When a robot's shoulder overruns, a stud under its arm hits a 12 mm thick plastic buffer, and this part is what the buffer lies on. With the shoulder axis and the pedestal's top face as datum, the buffer is an arc from 59 to 85 mm radius, ending 42.3° to each side of straight back and cut off 51 mm from the middle; two M10 screws, 20.6 mm to each side and 69 mm back, hold this part down, and their 16 mm heads back the buffer. The stud's head hangs from 10 to 18 mm height, at least 6 mm of it should meet the buffer, the arm's underside passes at 18 mm, a hit brings about 8 kN, and 1,000 are needed a year.

The buffer's height decides the thickness. Straight on the pedestal, a 12 mm buffer would meet only 2 mm of the stud. On 5 mm it reaches from 5 to 17 mm, so 7 mm of the stud bears on it and the arm still clears it by 1 mm. With 6 mm it would touch the arm.

The plate has the buffer's own outline, so that the plastic is supported everywhere, right up to the ends where the stud strikes. Two 10.5 mm holes take the screws, whose heads clamp down on steel and spread their load over the pedestal.

It is flat with no close fits, so it is laser-cut from S235 sheet and zinc plated. An arc like this costs no more to cut than a rectangle, and it needs no tool.

The model, in build123d:

```python
"""Stop plate."""

import math
from typing import NamedTuple
from build123d import *

SHOULDER_RANGE = 132
OVERTRAVEL = 0.5
PITCH = {3: 0.5, 4: 0.7, 5: 0.8, 6: 1, 8: 1.25, 10: 1.5, 12: 1, 28: 1.5, 32: 1.5}
CLEAR = {3: 3.4, 4: 4.5, 5: 5.5, 8: 9, 10: 10.5}
DOWN, UP = (0, 0, -1), (0, 0, 1)
FOOT = 140
FOOT_T = 10.5
FOOT_RELIEF = 2
FOOT_BOLTS = 120
HEAD_TOP = 162
BOX_BACK = 152
BOX_TOP = 158
BOX_WALL = 9
HATCH_W, HATCH_H, HATCH_Z = 72, 120, 80
SEAT_T = 10
SEAT_TOP = 142.5
SEAT_PCD = 82
SEAT_ANGLES = (15, 165, 195, 255, 285, 345)
RING_PCD = 102
STUD_AT, STUD_D = 72, 13
BUFFER_RADII = (59, 85)
BUFFER_HALF = 51
BUFFER_PAD = 24
STOP_PLATE_T, STOP_HEAD, STOP_BOSS = 5, 16, (26, 15)  # what the buffer lies on, the two screw heads that back it, and their bosses
BUNDLE_AT = 123
CLIP_RIB, CLIP_Z = (13, 8, 124), 132  # the rib for the harness' clip: its inner edge, thickness and lower end
EARTH_AT = (-30, 124)
EARTH_ZS = (76, 87, 98)
EARTH_RIB = (9, 12, 7)
TOWER_BOLTS = (41, 98, 138)
BUNDLE_D = 16
CLIP_BAND = (12, 0.8)
CLIP_LINER = (14.4, 1.5)
CLIP_HOLE_AT = 18


class Holes(NamedTuple):
    """A pattern of like holes: their mouths, the way the drill goes, and a counterbore (d, depth) or countersink."""
    name: str
    spots: list
    way: tuple
    d: float
    depth: float
    kind: str = "drill"
    blind: bool = False
    head: tuple = ()
    sink: float = 0
    fine: float = 0

    @property
    def pitch(self):
        return self.fine or PITCH[self.d]


def sin(a):
    return math.sin(math.radians(a))


def cos(a):
    return math.cos(math.radians(a))


def circle_of(pcd, angles, z, centre=(0, 0), start=0):
    """Points on a bolt circle: at the angles given, or so many evenly."""
    if isinstance(angles, int):
        angles = [start + 360 * k / angles for k in range(angles)]
    return [(centre[0] + pcd / 2 * cos(a), centre[1] + pcd / 2 * sin(a), z) for a in angles]


def corners(x, y, z, centre=(0, 0)):
    return [(centre[0] + i * x, centre[1] + j * y, z) for i, j in ((1, 1), (-1, 1), (-1, -1), (1, -1))]


def stop_angle(a, b, gap):
    """Angle between two round stops, at radii a and b, when their centres are gap apart."""
    return math.degrees(math.acos((a * a + b * b - gap * gap) / (2 * a * b)))


SEAT_UNDER = SEAT_TOP - SEAT_T
CLIP_BACK = BUNDLE_D / 2 + CLIP_LINER[1] + CLIP_BAND[1]  # from the harness' middle to the face that its clip is screwed to
BUFFER_ANGLE = SHOULDER_RANGE + OVERTRAVEL + math.degrees(math.asin(STUD_D / 2 / STUD_AT))  # of the buffer's end faces
STOP_ANGLE = BUFFER_ANGLE + stop_angle(STUD_AT, STUD_AT, BUFFER_PAD + STOP_HEAD / 2)
TOWER_SPOTS = [(i * TOWER_BOLTS[0], y) for i in (1, -1) for y in TOWER_BOLTS[1:]]
TOWER_DOWELS = [(i * TOWER_BOLTS[0], sum(TOWER_BOLTS[1:]) / 2) for i in (1, -1)]
HATCH_SPOTS = [(x, y) for x, y, _ in corners(HATCH_W / 2 + 6, HATCH_H / 2 + 3, 0)]


def at(spots, z):
    return [(p[0], p[1], z) for p in spots]


def outline(points, radii=0, plane=Plane.XY):
    """A polygon with rounded corners, as a face."""
    radii = radii if isinstance(radii, (list, tuple)) else [radii] * len(points)
    edges, ends = [], []
    for k, r in enumerate(radii):
        a, p, b = Vector(*points[k - 1]), Vector(*points[k]), Vector(*points[(k + 1) % len(points)])
        u, v = (a - p).normalized(), (b - p).normalized()
        half = math.acos(max(min(u.dot(v), 1), -1)) / 2
        reach = r / math.tan(half)
        ends.append((p + u * reach, p + (u + v).normalized() * (r / math.sin(half) - r) if r else None, p + v * reach))
    for k, (a, mid, b) in enumerate(ends):
        edges += [Edge.make_three_point_arc(a, mid, b)] if mid is not None else []
        edges.append(Edge.make_line(b, ends[(k + 1) % len(ends)][0]))
    return plane * Face(Wire(edges))


def drill(*patterns):
    for h in patterns:
        r = h.d / 2
        mouth = [(h.head[0] / 2, 0), (h.head[0] / 2, h.head[1]), (r, h.head[1])] if h.head else [(h.sink / 2, 0), (r, h.sink / 2 - r)] if h.sink else [(r, 0)]
        core = (h.d - h.pitch) / 2 if h.kind == "tap" else r - 0.1
        beyond = 3 * h.pitch if h.kind == "tap" else 1.5
        end = [(core, h.depth), (core, h.depth + beyond), (0, h.depth + beyond)] if h.blind and h.kind != "drill" else [(0, h.depth)]
        tool = Solid.revolve(outline([(0, -0.5), (mouth[0][0], -0.5), *mouth, (r, h.depth), *end], 0, Plane.XZ), 360, Axis.Z)
        add([Plane(p, z_dir=h.way) * tool for p in h.spots], mode=Mode.SUBTRACT)


PEDESTAL_HOLES = {
    # four M8 bolts on a 120 mm square and two 6 mm dowels mate with the table
    "foot": Holes("foot bolts", corners(FOOT_BOLTS / 2, FOOT_BOLTS / 2, 0), UP, CLEAR[8], FOOT_T),
    "pins": Holes("table dowels", [(i * FOOT_BOLTS / 2, 0, FOOT_RELIEF) for i in (1, -1)], UP, 6, FOOT_T - FOOT_RELIEF, "ream"),
    "seat": Holes("seat screws", circle_of(SEAT_PCD, SEAT_ANGLES, SEAT_UNDER), DOWN, 4, 7.5, "tap", True),
    "ring": Holes("ring screws", circle_of(RING_PCD, 4, HEAD_TOP, start=45), DOWN, 3, 7, "tap", True),
    "tower": Holes("tower screws", at(TOWER_SPOTS, BOX_TOP), DOWN, 5, BOX_WALL, "tap"),
    "dowels": Holes("tower dowels", at(TOWER_DOWELS, BOX_TOP), DOWN, 5, 5, "ream", True),
    "buffers": Holes("stop screws", circle_of(2 * STUD_AT, [i * STOP_ANGLE - 90 for i in (1, -1)], BOX_TOP), DOWN, 10, STOP_BOSS[1], "tap"),
    "clip": Holes("clip screw", [(CLIP_HOLE_AT, BUNDLE_AT - CLIP_BACK, CLIP_Z)], (0, -1, 0), 4, CLIP_RIB[1], "tap"),
    "earth": Holes("earth screws", [(*EARTH_AT, z) for z in EARTH_ZS], (0, -1, 0), 4, EARTH_RIB[1], "tap"),
    "panel": Holes("panel screws", [(x, BOX_BACK, HATCH_Z + z) for x, z in HATCH_SPOTS], (0, -1, 0), 4, BOX_WALL + 4, "tap"),
}
STOP_PLATE_HOLES = Holes("stop screws", at(PEDESTAL_HOLES["buffers"].spots, 0), UP, CLEAR[10], STOP_PLATE_T)


def buffer_plan():
    """The stud under the arm runs squarely into either end."""
    ends = [p[:2] for p in circle_of(2 * FOOT, [i * BUFFER_ANGLE - 90 for i in (1, -1)], 0)]
    with BuildSketch() as plan:
        Circle(BUFFER_RADII[1])
        Circle(BUFFER_RADII[0], mode=Mode.SUBTRACT)
        Polygon((0, 0), *ends, align=None, mode=Mode.INTERSECT)
        Rectangle(2 * BUFFER_HALF, 2 * FOOT, mode=Mode.INTERSECT)
        fillet(plan.vertices(), 1)
    return plan.sketch


with BuildPart() as plate:
    extrude(buffer_plan(), amount=STOP_PLATE_T, dir=UP)
    drill(STOP_PLATE_HOLES)

result = plate.part
```
